Each side brush of a floor robot turns at 180 rpm, driven by a 5,400 rpm motor through two spur stages. This is the gear between them.

- It turns freely on a fixed steel pin of 2 mm, in a closed case 11 mm deep.
- Motor pinion: acetal, module 0.5, 10 teeth, 16 mm from the pin, between 0.4 and 5 mm above the case's floor.
- Output gear: acetal, module 0.5, 56 teeth, 16.5 mm from the pin, between 5.2 and 9.2 mm. Its shaft, 5.15 mm thick, runs on down into the case's floor.
- A brush caught in a rug's fringe loads the output gear with 0.12 N m.
- It should run quietly for the life of the robot, with no service.

Two go into each robot: 800,000 a year.

The total ratio is 30. The output stage can give 56 / 10, so the first must give 5.4: a wheel of 54 teeth, which also fits the 16 mm distance. Wheel and pinion are one moulding, so no joint has to carry the torque.

I choose PA6, because both neighbours are acetal and unlike plastics wear each other less.

The wheel lies from 0.6 to 4.6 and the 10-tooth pinion above it up to 10.4. A caught brush puts 0.12 / 0.014 = 8.6 N on a pinion tooth, about 17 MPa over the 4 mm in mesh. Ten teeth would be undercut, so the pinion's profile is shifted outward by 0.3 module and the wheel's inward.

The wheel is cored 2 mm deep between hub and rim, with three spokes, to even out its thickness. The hub runs from 0.15 to 10.85 and takes the end play. Its bore is 2.2.

With a shaft of 5.15 mm on the output gear, the wheel can scrape on it. Its tips reach 13.85 mm from the pin, which leaves 16.5 - 13.85 - 2.575 = about 0.08 mm, while the bore alone gives 0.1 of play and PA6 grows by about 0.6% in room air, another 0.08 here. Cutting the tips back by 0.27 would clear the shaft, but would leave the motor pinion about 1.0 pairs of teeth in contact instead of 1.4, and the gear must run quietly. So the wheel keeps its full teeth, and I ask the output gear's designer for a shaft of 4.6 mm, and the case's designer for a hole in the floor that is smaller by the same 0.55. That leaves 16.5 - 13.85 - 2.3 = 0.35, or 0.17 after play and growth.

The model, in build123d:

```python
"""Brush cluster."""

import math
from functools import cache
from build123d import *

DRAFT, SHORT_DRAFT, SHORT_WALL = 0.6, 1, 30  # walls under 30 high take the larger draft
SIDES = (-1, 1)  # the two flanks of a tooth
CASE_H = 11
PIN_D = 2
BACKLASH = 0.1
SHIFT = 0.3
BRUSH_STAGES = [(0.5, 56, 10), (0.5, 54, 10)]  # 30 to 1


def polar(r, angle, about=(0, 0)):
    return (about[0] + r * math.cos(math.radians(angle)), about[1] + r * math.sin(math.radians(angle)))


def rect(x0, x1, y0, y1, r=0):
    with BuildSketch() as s, Locations(((x0 + x1) / 2, (y0 + y1) / 2)):
        RectangleRounded(abs(x1 - x0), abs(y1 - y0), r) if r else Rectangle(abs(x1 - x0), abs(y1 - y0))
    return s.sketch


def disc(d, *places):
    with BuildSketch() as s, Locations(*(places or [(0, 0)])):
        Circle(d / 2)
    return s.sketch


def placed(sketch, at=(0, 0), angle=0):
    return sketch.moved(Location((*at, 0), (0, 0, angle)))


@cache
def teeth(module, count, shift):
    """Involute teeth of 20 degrees, the first on +x."""
    pitch, pressure = module * count / 2, math.radians(20)
    base, tip, root = pitch * math.cos(pressure), pitch + module * (1 + shift), pitch - module * (1.25 - shift)
    involute = lambda a: math.tan(a) - a
    thickness = module * (math.pi / 2 + 2 * shift * math.tan(pressure)) - BACKLASH / 2
    half = lambda r: math.degrees(thickness / (2 * pitch) + involute(pressure) - involute(math.acos(min(base / r, 1))))
    foot = base if base > root + 0.1 * module else root
    arc = lambda *points: Edge.make_three_point_arc(*[polar(*p) for p in points])
    tooth = [arc(*[(r, way * half(r)) for r in (foot, (foot + tip) / 2, tip)]) for way in SIDES]
    tooth += [arc((tip, -half(tip)), (tip, 0), (tip, half(tip))), arc((root, half(foot)), (root, 180 / count), (root, 360 / count - half(foot)))]
    if foot > root:
        tooth += [Edge.make_line(polar(root, way * half(foot)), polar(foot, way * half(foot))) for way in SIDES]
    return Sketch([Face(Wire([edge.rotate(Axis.Z, 360 * k / count) for k in range(count) for edge in tooth]))])


def usual_draft(height):
    return SHORT_DRAFT if abs(height) < SHORT_WALL else DRAFT


def prisms(sketch, z0, z1, draft=None, on=Plane.XY):
    """The sketch at z0, drawn toward z1 and narrowing by the draft."""
    solids, draft = [], usual_draft(z1 - z0) if draft is None else draft
    for face in sketch.faces():
        solid = Solid.extrude(face, (0, 0, z1 - z0))
        if draft:
            walls = [f for f in solid.faces() if abs(f.normal_at().Z) < 0.01]
            solid = solid.draft(walls, Plane.XY if z1 > z0 else -Plane.XY, draft)
        solids.append(solid.moved(on.offset(z0).location))
    return solids


def pad(sketch, z0, z1, draft=None, on=Plane.XY, mode=Mode.ADD):
    add(prisms(sketch, z0, z1, draft, on), mode=mode)


def plate(sketch, z0, z1, on=Plane.XY):
    pad(sketch, z0, z1, 0, on)


def pierce(sketch, z0, z1, on=Plane.XY):
    pad(sketch, z0, z1, 0, on, Mode.SUBTRACT)


def web(stage, hub_r, z0, z1):
    """Cores a wheel out between hub and rim, leaving three spokes."""
    module, wheel, _ = stage
    ring = disc(module * (wheel - 2.5 - 2 * SHIFT) - 3) - disc(2 * hub_r)
    pierce(ring - [placed(rect(0, 30, -0.6, 0.6), angle=a) for a in (0, 120, 240)], z0, z1)


NEAR_LAYER, FAR_LAYER = (0.6, 4.6), (5.2, 10.4)  # the two layers of teeth in a case
wheel_stage = BRUSH_STAGES[1]
pinion_stage = BRUSH_STAGES[0]
wheel_z = NEAR_LAYER
pinion_z = (NEAR_LAYER[1], FAR_LAYER[1])

with BuildPart() as gear:
    plate(teeth(*wheel_stage[:2], -SHIFT), *wheel_z)
    plate(teeth(pinion_stage[0], pinion_stage[2], SHIFT), *pinion_z)
    plate(disc(4), 0.15, CASE_H - 0.15)
    free, way = (wheel_z[0], 1) if wheel_z < pinion_z else (wheel_z[1], -1)
    web(wheel_stage, 2.6, free, free + 2 * way)
    pierce(disc(PIN_D + 0.2), 0, CASE_H)

result = gear.part
```
